This shaft turns the robot arm's upper link; 20 a year. Zero is the link's outer face, plus runs toward the gearmotor, mm.

In the link sits a steel hub with a 35 bore from 0 to −46.5. A ball bearing, 35 × 72 × 17, stands in a fixed cheek from 56.3 to 73.3. The gearmotor's hollow output, also 35, begins at 74.3 and is 55 deep. Hub and output each have two opposite keyways for parallel keys 10 × 8 × 40. A fixed angle sensor faces the shaft's inner end at −48.5. It reads a round magnet, 6 across and 3 thick, from about 1 mm.

Torque is 350 Nm rated and 500 at peak, in both directions, at 9 degrees a second. Up to 3 kN pulls sideways at the bearing. The shaft slides in from the gearmotor's side after the link is in place. It is sealed in but may see damp.

At 500 Nm the keys are the tight spot, not the shaft. On a 17.5 mm radius that torque is 28.6 kN. One key bears on about 30 × 3 mm, so alone it would see some 318 MPa. Two share it at 159, hence a pair of seats at each end.

The seats are 5 deep and leave 25 mm between them. Even a plain 25 mm core would carry the torque at 163 MPa, which suits 42CrMo4. Turned from bar, the shaft is 170.3 mm long.

Between hub and bearing it thickens to 43. That collar sets the distance between them. At the hub's face 3 kN on a 65 mm lever gives 195 Nm, which is 25 MPa of bending in the collar but 46 in the 35 seat beside it. The key seats begin 3 mm further in. A plain 25 mm core there would see 127 MPa, and 310 together with the torque, under half the 650 MPa yield of quenched and tempered 42CrMo4. The seats for hub, bearing and gearmotor are ground. Those for hub and gearmotor are 0.02 under size, so the parts still slide on. A grinding wheel can't cut a sharp inner corner, and cracks would start there. So the two inner corners beside the collar have a radius of 0.4, which clears the hub's 0.5 lead-in and the bearing's rounded edge.

The inner end stops at −46. A pocket 1.5 deep holds half the magnet's thickness, which puts its face at −47.5, 1 mm from the sensor. The shaft is blackened against damp.

The part in build123d (millimetres):

```python
"""Shoulder shaft. z = 0 is its inner end, at -46 in the brief, and z runs toward the gearmotor.

The _V values count from a plane 5.75 inside the link's outer face.
"""

from itertools import accumulate
from build123d import *

T190 = 19.05
LEAD = 0.5  # lead-in on every turned corner
CORNER_R = 0.4  # in both inner corners beside the collar; clears the hub's lead-in and the bearing's rounded edge
KEY_W = 10
KEY_H = 8
KEY_L = 40
KEY_SEAT = 5
KEY_TURNS = (0, 180)  # two keys share the torque at every shaft end
SHAFT_D = 35
B6207 = (35, 72, 17)
LINK_V = -26
LINK_T = 63.5
LINK_FAR = LINK_V + LINK_T / 2
FAR_CHEEK_V = 60
FAR_BEARING_V = FAR_CHEEK_V + T190 - B6207[2]
SHOULDER_SHAFT = [(SHAFT_D - 0.02, 46), (43, FAR_BEARING_V - LINK_FAR), (B6207[0], 18), (SHAFT_D - 0.02, 50)]
SHOULDER_KEYS, MAGNET, MAGNET_SEAT = (23, 146), (6, 3), 1.5


def length_of(table):
    return sum(step[1] for step in table)


def outline(corners):
    """A polygon through (x, y) or (x, y, corner radius)."""
    with BuildSketch() as sketch:
        Polygon(*[c[:2] for c in corners], align=None)
        for x, y, r in (c for c in corners if len(c) == 3):
            fillet(sketch.vertices().sort_by_distance((x, y, 0))[0], r)
    face = sketch.face()
    return face if face.normal_at().Z > 0 else -face


def contour(table, inside=False):
    """(radius, z) along a turned table, with a chamfer on each corner that faces an end."""
    way, points = -1 if inside else 1, []
    sizes = [way * step[0] for step in table]
    for k, (step, top) in enumerate(zip(table, accumulate(s[1] for s in table))):
        r, bottom, c = step[0] / 2, top - step[1], step[2] if len(step) == 3 else LEAD
        low, high = (c * all(sizes[k] > s + 2 * c for s in others) for others in (sizes[:k], sizes[k + 1:]))
        points += [(r - way * low, bottom), (r, bottom + low)] if low else [(r, bottom)]
        points += [(r, top - high), (r - way * high, top)] if high else [(r, top)]
    return points


def section(outside, inside=None):
    """The half section of a turned piece, from z = 0 up."""
    bore = contour(inside, True) if inside else [(0, 0), (0, length_of(outside))]
    return Plane.XZ * outline(contour(outside) + bore[::-1])


def disc(d, z0, z1, at=(0, 0), mode=Mode.ADD):
    """A cylinder along z, in the open part."""
    with Locations((*at, (z0 + z1) / 2)):
        Cylinder(d / 2, abs(z1 - z0), mode=mode)


def key_shape(z, x):
    """A parallel key's outline, centred at height z on a plane square to x."""
    with BuildSketch(Plane.YZ.offset(x)) as sketch:
        with Locations((0, z)):
            SlotOverall(KEY_L, KEY_W, rotation=90)
    return sketch.sketch


def key_seats(heights):
    """Cuts a pair of seats at each height of the open shaft."""
    for z in heights:
        for turn in KEY_TURNS:
            extrude(Rot(0, 0, turn) * key_shape(z, SHAFT_D / 2 - KEY_SEAT), KEY_H, mode=Mode.SUBTRACT)


with BuildPart() as piece:
    revolve(section(SHOULDER_SHAFT), Axis.Z)
    collar_ends = SHOULDER_SHAFT[0][1], length_of(SHOULDER_SHAFT[:2])
    fillet([piece.edges().sort_by_distance((0, SHAFT_D / 2, z))[0] for z in collar_ends], CORNER_R)
    key_seats(SHOULDER_KEYS)
    disc(MAGNET[0] + 0.1, 0, MAGNET_SEAT, mode=Mode.SUBTRACT)

result = piece.part
```
